Mains parts in a power module stand close to its earthed steel base. This piece insulates the base's floor and walls. Datum: front edge, centreline, underside; mm.
- The base is a channel, 71.9 wide inside, with its floor's top at z 0.8 and bend radius 0.8.
- The circuit board's underside is at z 3.9, with leads 1.2 and live screw heads 1.3 below it. It ends at y 154.8, but for an ear round a screw at the left.
- Standoffs 5.5 in diameter pass at (±31, 4.7) and (18.5, 149.3).
- Other pieces lie against the walls: both sides up to y 10, above z 13.7; left from y 119, above z 11; right from y 147.5, above z 9.
- The lid's steel flanges, 0.8 thick, lie against the walls above z 29.5. Insulation in the lid hangs inside them, down to z 27: at the right from y 12 to 147, at the left from y 18.5 to 53 and from 71 to 138.5. Overlap it.
- Supply 240 V; flame class V0; out of reach of fingers once closed.
- 100,000 a year.

A single folded film leaves no seam under the board. I take polycarbonate of class V0, 0.25 mm thick, cut on a steel-rule die, with its walls folded hot and the whole glued in.

The floor runs under the board to y 154.8; only the screw's ear reaches past it. The live screw heads reach down to z 2.6 and the film's top is at 1.05, so 1.55 mm of air remains as well as the film.

The walls rise to z 29, which laps the lid's insulation by 2 mm. Where the two lap, any path from a live part to the steel through the joint must climb 2 mm between them.

Where other pieces lie against the walls, the film drops to z 8.5: over the first 10.5 mm on both sides, behind y 116 on the left and behind y 147 on the right. Three 5.8 mm holes pass the standoffs.

One need is missed: on the left, from y 116 to 138.5, the film does not overlap the lid's insulation, and steel is bare from z 8.5 to 27. The film cannot pass behind the pieces that lie there. A strip of the same film must be glued over their inner side once the board is in, from z 6.5 to 29, so that it laps this film and the lid's insulation by 2 mm each.

The part in OpenSCAD (millimetres):

```openscad
// Base liner.

$fn = 96;

W = 73.5;  // CRPS
L = 185;
H = 39;
T = 0.8;
BEND_R = 0.8;
INNER = W / 2 - T;
EAR_L = 10;
RIGHT_SCREW = [152, 20];
LINER_T = 0.25;
LINER_LOW = 8.5;
LINER_H = 29;
LINER_END = RIGHT_SCREW[0] - 5;
LATCH_Y = 139;
LATCH_ROOT = 20;
MAIN_REAR = 154.8;
FRONT_SCREWS = [[-31, 4.7], [31, 4.7]];
REAR_SCREWS = [[-29, 159.2], [18.5, 149.3]];
STANDOFF_D = 5.4;

eps = 0.01;

// Section of a block with rounded lower corners, across the liner.
module trough(half_width, floor, r, top = LINER_H) {
    hull() {
        for (side = [-1, 1])
            translate([side * (half_width - r), floor + r])
                circle(r);
        translate([-half_width, floor + r])
            square([2 * half_width, top - floor - r]);
    }
}

module liner() {
    x = INNER - LINER_T / 2;

    difference() {
        translate([0, MAIN_REAR, 0])
            rotate([90, 0, 0])
                linear_extrude(MAIN_REAR - 0.4)
                    difference() {
                        trough(INNER, T, BEND_R + LINER_T);
                        trough(INNER - LINER_T, T + LINER_T, BEND_R, LINER_H + eps);
                    }

        // the walls are low where other pieces lie against the base's walls
        for (wall = [[-1, LATCH_Y - LATCH_ROOT - 3], [1, LINER_END]]) {
            side = wall[0];
            end = wall[1];
            translate([side * x - LINER_T, 0, LINER_LOW]) {
                cube([2 * LINER_T, EAR_L + 0.5, H - LINER_LOW]);
                translate([0, end, 0])
                    cube([2 * LINER_T, L - end, H - LINER_LOW]);
            }
        }

        for (p = [each FRONT_SCREWS, REAR_SCREWS[1]])
            translate(p)
                cylinder(r = STANDOFF_D / 2 + 0.2, h = 2 * T);
    }
}

liner();
```
